- In a robot's shoulder, a 5 mm wall stands between motor and reducer. This part holds the 2 kg motor on the wall's back and keeps the reducer's oil from it.
- Wall: 66 mm H7 bore with a 0.8 mm chamfer at the back; back face machined 91.5 mm across.
- Sixteen M4 cap screws on a 77 mm circle come from the motor's side, through this part and the wall, into the reducer. They hold 204 N·m. Inside their circle, the reducer's face has its own 68 x 1 mm O-ring against the wall.
- Motor: 60 mm square flange, 50 mm h7 pilot 2.5 high, four M4 screws on a 70 mm circle, each midway between two of the sixteen.
- Its shaft has a 20 mm seal land that ends in a shoulder 13 mm from the motor's face. That shoulder must lie level with the wall's reducer side. It turns at up to 6,420 rpm.
- The part's seat for the motor must be true to its own fit in the bore within 0.02 mm. The play of both fits comes on top, and is left to the Oldham hub through which the shaft drives the reducer.
- Yearly need: 4,000.

The shaft's shoulder sets the thickness: 13 mm less the 5 mm wall leaves an 8 mm flange. It is 90 mm across, inside the machined face.

A 66 mm h7 spigot, 4.5 mm long, centres the part and stops 0.5 mm short of the reducer. The 50 mm H7 recess for the motor, 3 mm deep, is held to the spigot within 0.02 mm. Turning 6061 suits such concentric fits. H7 on h7 can still put the motor off centre by 0.03 mm at the spigot and 0.025 mm at the recess. The Oldham hub has to take up these 0.055 mm too, so the reducer's order must state them.

The O-ring in the reducer's face keeps oil from the sixteen screw holes, which leaves it two ways out. Along the shaft it meets a 20 x 30 x 5 lip seal, in a seat open to the reducer. Round the spigot it meets a 1.5 mm O-ring in a groove 1.2 deep, squeezed by a fifth. The groove starts 1 mm from the flange, past the bore's chamfer.

The sixteen screw heads sit in 8 mm counterbores 4.3 deep, so they lie 0.3 mm under the motor's face. The motor's M4 threads fit between them with 2 mm of metal.

CAD program (CadQuery, mm):

```python
"""Shoulder adapter."""

import cadquery as cq

CLOSE_PLAY = 0.015  # the middle of h7, off the pilots between a wave generator's own motor and its circular spline
LEAD_IN = 0.5

MOTOR_PILOT = 50
MOTOR_SCREWS = (70 / 2, 45, 360, 4)  # radius, start, angle, count
LAND_D = 20
SCREW = 4
INNER_SCREWS = (77 / 2, 11.25, 360, 16)
ADAPTER = 8
OUTSIDE, SPIGOT = 90, 66
O_GROOVE = 2
O_DEPTH = 1.2
ADAPTER_GROOVE = ADAPTER + 1
SHAFT_SEAL = (LAND_D, 30, 5)
CLEAR = {3: 3.4, 4: 4.5, 5: 5.5}

# The motor's face is z = 0.
c, top = LEAD_IN, ADAPTER + 4.5
bore, rim = MOTOR_PILOT / 2, OUTSIDE / 2
seal, land = SHAFT_SEAL[1] / 2, (SPIGOT - CLOSE_PLAY) / 2
shoulder = LAND_D / 2 + 1.5

profile = [
    (bore, c), (bore + c, 0),
    (rim - c, 0), (rim, c),
    (rim, ADAPTER - c), (rim - c, ADAPTER),
    (land, ADAPTER),
    (land, top - c), (land - c, top),
    (seal + c, top), (seal, top - c),
    (seal, top - SHAFT_SEAL[2]),
    (shoulder, top - SHAFT_SEAL[2]),
    (shoulder, 3),
    (bore, 3),
]
body = cq.Workplane("XZ").polyline(profile).close().revolve(360, (0, 0, 0), (0, 1, 0))

# circular spline screws, their heads in the motor's face
body = (
    body.faces("<Z").workplane(origin=(0, 0, 0))
    .polarArray(*INNER_SCREWS)
    .cboreHole(CLEAR[SCREW], 1.5 * SCREW + 2, SCREW + 0.3)
)

# motor screws
body = (
    body.faces("<Z").workplane(origin=(0, 0, 0))
    .polarArray(*MOTOR_SCREWS)
    .hole(4)
)

# an O-ring's groove, from ADAPTER_GROOVE upward, in the pilot
groove = (
    cq.Workplane("XY", origin=(0, 0, ADAPTER_GROOVE))
    .circle(SPIGOT / 2)
    .circle(SPIGOT / 2 - O_DEPTH)
    .extrude(O_GROOVE)
)

result = body.cut(groove)
```
